Design the shaft of a 400 W servo motor that turns at up to 4500 r/min, passes 3.8 N m, and bears 245 N across its front end and 98 N along it either way. Measured back from the flange face, a clamp coupling grips 14 h6 from −30 to about −4 mm, an oil seal's 15 mm lip runs near 1.6, bearings with 15 mm bores sit at 6.2 to 17.2 and 81.5 to 90.5 (the front one fixed on the shaft by a 15 × 1 mm circlip), a rotor core with its end rings, 18 mm bore, fills 25 to 71, a bracket's 13 mm hole surrounds the shaft from about 92 to 95.5, and an encoder hub with an 8.01 mm bore seats at 97, held by a central M3 screw. Oil reaches the seal; 60,000 a year.

C45 can be cold-formed and then hardened where the seal's lip runs. Turning from 20 mm bar would cut away about a third of the steel, so at this volume the blank is formed from wire first. Turning, knurling and grinding between centres follow.

A 20 mm collar from 17.2 to 25 mm separates two stops. The front bearing comes on from the front; core, rear bearing and hub come from behind, over diameters that grow toward the collar: 8, 12, 15, 17.6 and 18.04 mm. The core's seat is knurled and 0.04 mm over its bore, so it carries the torque without a key.

Both journals are 15 k5, with reliefs at their shoulders for the grinding wheel. The highest nominal bending stress lies in the front relief: 9.7 N m on 14.6 mm gives 32 MPa. A short cone from 14 to 15 mm leads the seal's lip on. The 12 mm step leaves a 0.5 mm gap in the bracket's hole, which keeps grease from the encoder.

CAD program (FreeCAD, mm):

```python
"""Shaft. The knurl under the core is drawn plain"""

import math
import FreeCAD as App
import Part
from FreeCAD import Vector

LEAD_IN = 0.4
END_D = 13.995
END_L = 30
M3_DRILL = 2.5
M3_DEPTH = 7
M3_DRILLED = 9
FRONT_BEARING = (15, 35, 11, 6)  # 6202, fixed
REAR_BEARING = (15, 32, 9, 4.8)  # 6002, sliding
FRONT_BEARING_AT = 6.2
REAR_BEARING_AT = 81.5
FRONT_SHOULDER = FRONT_BEARING_AT + FRONT_BEARING[2]
SHAFT_CLIP_GROOVE = 14.3
SHAFT_CLIP_SLOT = 1.1
SHEET = 0.5
SHEETS = 86
STACK_L = SHEET * SHEETS
STACK_AT = 26.5
STACK_END = STACK_AT + STACK_L
CORE_BORE = 18
BALANCE_T = 1.5
JOURNAL_D = 15.005
END_SHOULDER, END_CONE, END_CHAMFER = 3.6, 1.4, 0.8  # the cone leads the seal's lip on
COLLAR_D = 20
KNURL_D = CORE_BORE + 0.04
NECK_D = 17.6
TAIL_D = 7.99
STEP_D = 12
TAIL_END = 102
RELIEF_W, RELIEF_DEPTH = 1.5, 0.2
CENTRE_D, TAIL_CENTRE_D = 3, 4
HUB_AT = 97


def slope(length, angle):
    return length * math.tan(math.radians(angle))


def half_section(*corners):
    """The section of a round feature, from corners given as diameter and z."""
    points = [Vector(d / 2, 0, z) for d, z in corners]
    return Part.Face(Part.makePolygon(points + points[:1]))


def blind_holes(places, z, way, d, depth, drill, drilled):
    """Tapped holes that enter the face at z, each with the drill's run-on and point."""
    section = half_section((0, 0), (d, 0), (d, way * depth), (drill, way * depth), (drill, way * drilled), (0, way * (drilled + slope(drill / 2, 20))))
    hole = section.revolve(Vector(0, 0, 0), Vector(0, 0, 1), 360)
    return [hole.translated(Vector(x, y, z)) for x, y in places]


def end_corners():
    """The shaft from its tip to the start of the seal's track."""
    return [(END_D - 2 * END_CHAMFER, -END_L), (END_D, END_CHAMFER - END_L), (END_D, -END_SHOULDER), (JOURNAL_D, END_CONE - END_SHOULDER)]


def shaft_corners():
    """The shaft's outline from tip to tail; z = 0 is the flange face."""
    clip, relief = FRONT_BEARING_AT - SHAFT_CLIP_SLOT, JOURNAL_D - 2 * RELIEF_DEPTH
    core_from, core_to, journal_to = STACK_AT - BALANCE_T, STACK_END + BALANCE_T, REAR_BEARING_AT + REAR_BEARING[2] + 1
    return end_corners() + [
        (JOURNAL_D, clip), (SHAFT_CLIP_GROOVE, clip), (SHAFT_CLIP_GROOVE, FRONT_BEARING_AT), (JOURNAL_D, FRONT_BEARING_AT),
        (JOURNAL_D, FRONT_SHOULDER - RELIEF_W), (relief, FRONT_SHOULDER - RELIEF_W), (relief, FRONT_SHOULDER), (COLLAR_D, FRONT_SHOULDER),
        (COLLAR_D, core_from), (KNURL_D, core_from), (KNURL_D, core_to + LEAD_IN), (NECK_D, core_to + LEAD_IN + 1), (NECK_D, REAR_BEARING_AT),
        (relief, REAR_BEARING_AT), (relief, REAR_BEARING_AT + RELIEF_W), (JOURNAL_D, REAR_BEARING_AT + RELIEF_W),
        (JOURNAL_D, journal_to - LEAD_IN), (JOURNAL_D - 2 * LEAD_IN, journal_to), (STEP_D, journal_to), (STEP_D, HUB_AT),
        (TAIL_D, HUB_AT), (TAIL_D, TAIL_END - LEAD_IN), (TAIL_D - 2 * LEAD_IN, TAIL_END)]


front = [(0, slope(CENTRE_D / 2, 60) - END_L), (CENTRE_D, -END_L)]
rear = [(TAIL_CENTRE_D, TAIL_END), (0, TAIL_END - slope(TAIL_CENTRE_D / 2, 60))]
shaft = half_section(*front, *shaft_corners(), *rear).revolve(Vector(0, 0, 0), Vector(0, 0, 1), 360)
shaft = shaft.cut(blind_holes([(0, 0)], TAIL_END, -1, 3, M3_DEPTH, M3_DRILL, M3_DRILLED))

result = shaft
Part.show(result)
```
